The lifting boom of a glass handler pivots on a 40 mm pin at the top of a short mast. This part holds the pin's bearings.

- Two mast plates, 12 mm thick with inner faces 92 mm apart, carry it and are welded to it.
- The boom's two ears swing outside it, inner faces 130 mm apart.
- Two greased bronze bushes are pressed in, one from each end: 48 mm outside, 40 mm long.
- Grease must reach both bushes from one M6 nipple, with 5.5 mm of thread, between the mast plates.
- Load: up to 56 kN across the pin from the lift cylinder, slow swings through 78°.
- Outdoors, seldom greased by its users.
- 150 a year.

A plain sleeve does this job. It is 129 mm long, so the boom's ears run past each end with 0.5 mm to spare and the boom can't wander sideways.

It is turned from S355 hollow bar to 70 mm outside. With the 48 mm bore that leaves an 11 mm wall, which takes the whole thread of the grease nipple and stays stiff where the mast plates are welded round it. The bushes see 56 kN / (2 x 40 x 40 mm) = 17.5 MPa, modest for slow greased bronze.

They fill 40 mm from each end, so a 49 mm chamber remains between them. The nipple's M6 hole enters at its middle and feeds both bushes at once. The bore is left under size at first and finished after the sleeve is welded into the mast, since welding would pull a finished seat out of round and out of line.

The part in build123d (millimetres):

```python
"""Mast hub."""

from build123d import *

BREAK = 0.5
BUSH = {20: (23, 20), 25: (28, 12), 30: (36, 30), 40: (48, 40), 50: (58, 30)}  # by bore: outside, length; 20 and 25 are PTFE-lined, ISO 3547
NIPPLE_M = 6
MAST_HUB_D = 70
OUTER = (130, 130)
BOOM_X = OUTER[0] / 2


def span(size, middle=0):
    return middle - size / 2, middle + size / 2


def rod(d, start, end, mode=Mode.ADD):
    way = Vector(end) - Vector(start)
    add(Solid.make_cylinder(d / 2, way.length, Plane(start, z_dir=way)), mode=mode)


def bore(d, start, end):
    rod(d, start, end, Mode.SUBTRACT)


def lathe(*profile, mode=Mode.ADD):
    """A turned body from its half section (diameter, z); a third number chamfers that corner."""
    points, section = [Vector(p[0] / 2, 0, p[1]) for p in profile], []
    for k, (p, given) in enumerate(zip(points, profile)):
        section += [p + (q - p).normalized() * given[2] for q in (points[k - 1], points[(k + 1) % len(points)])] if len(given) > 2 else [p]
    revolve(Face(Wire.make_polygon(section)), Axis.Z, mode=mode)


def ring(outside, inside, z0, z1, edge=BREAK):
    lathe((inside, z0, edge), (outside, z0, edge), (outside, z1, edge), (inside, z1, edge))


with BuildPart() as p:
    ring(MAST_HUB_D, BUSH[40][0], *span(2 * BOOM_X - 1))
    bore(NIPPLE_M, (0, 0, 0), (MAST_HUB_D, 0, 0))

result = p.part
```
